In an air nailer's trigger valve a small spool either feeds a pilot port from the supply or empties it. Heights are from the spool's foot in its upper position; it moves 2 mm down.
- Below: an 11 mm bore up to 3.7, ending in a face at 4.5 that is the lower stop.
- 4.5 to 9.0: open exhaust room, 16.6 mm wide; its ceiling is the upper stop.
- 9.7 to 15.7: 10 mm bore, with the pilot ports at 14.5.
- 16.5 to 19.3: 8.5 mm bore; supply air above it.
- A stem enters from below. Its O-ring, 5.6 mm across, must shut the feed to the room under the spool after 2.7 mm of lift, from 2.3 below the foot. A 4 mm spring on the stem pushes the spool up, its top end at 18, with about 10 N when the stem is lifted, and 13 N once the spool is down as well.
- Air 5.5 to 8.3 bar. Stock 1.5 mm O-rings. 4,000 a year.

Up, the spool has to join supply and pilot; down, pilot and exhaust. Three O-rings do it. The foot's ring always seals in the 11 mm bore. The middle ring, at 10.5, seals the 10 mm bore when up and leaves it when down. The top ring, at 20.7, stands free above the 8.5 mm bore when up and enters it when down. Between them a 6.6 mm waist lets air pass.

A flange from 6.5 to 9 mm high meets both stops, which gives exactly 2 mm.

The spool is hollow. Supply enters by a 2 mm hole in its top and reaches the room under the foot until the stem's ring closes the 5.1 mm bore. With that room vented at 5.5 bar, the downward force is 0.55 × (78.5 − 20.4) = 32 N, less 10 N of spring. Once the top ring is in its 8.5 mm bore, that falls to 0.55 × (56.7 − 20.4) = 20 N, less 13 N of spring: only 7 N to finish the stroke. That is a thin margin over ring friction, so the rings need oil, and the full stroke must be tried at 5.5 bar. If the spool hangs, the spring must be softer.

Acetal, turned: light, and it slides easily in metal bores.

CAD program (FreeCAD, mm):

```python
"""Spool. Up, it joins supply and pilot; down, pilot and exhaust. Its foot is the widest seal, so air under it lifts it."""

import FreeCAD as App
import Part
from FreeCAD import Vector

SPOOL_BORE = 18


def turned(*corners):
    """A round solid from the (diameter, height) corners of its section."""
    points = [Vector(d / 2, 0, z) for d, z in corners]
    section = Part.Face(Part.makePolygon(points + points[:1]))
    return section.revolve(Vector(0, 0, 0), Vector(0, 0, 1), 360)


def groove(d, z, width):
    """An outside groove down to the diameter d, centred on z."""
    base = Vector(0, 0, z - width / 2)
    return Part.makeCylinder(d / 2 + 10, width, base).cut(Part.makeCylinder(d / 2, width, base))


SPOOL_RINGS = {"Spool ring": (8.5, 2), "Exhaust ring": (7.5, 10.5), "Supply ring": (6, 20.7)}  # groove diameter and height

result = turned((6.9, 0), (10.8, 0), (10.8, 6.5), (12.4, 6.5), (12.4, 9), (9.8, 9), (9.8, 10.5), (9.2, 10.5), (9.2, 12.2), (6.6, 12.2), (6.6, 18.9), (7.6, 18.9), (7.6, 20.7), (8.2, 20.7), (8.2, 22.7),
                (2, 22.7), (2, SPOOL_BORE), (4.3, SPOOL_BORE), (4.3, 8.5), (5.1, 8), (5.1, 0.9))
for d, z in SPOOL_RINGS.values():
    result = result.cut(groove(d, z, 2))

Part.show(result)
```
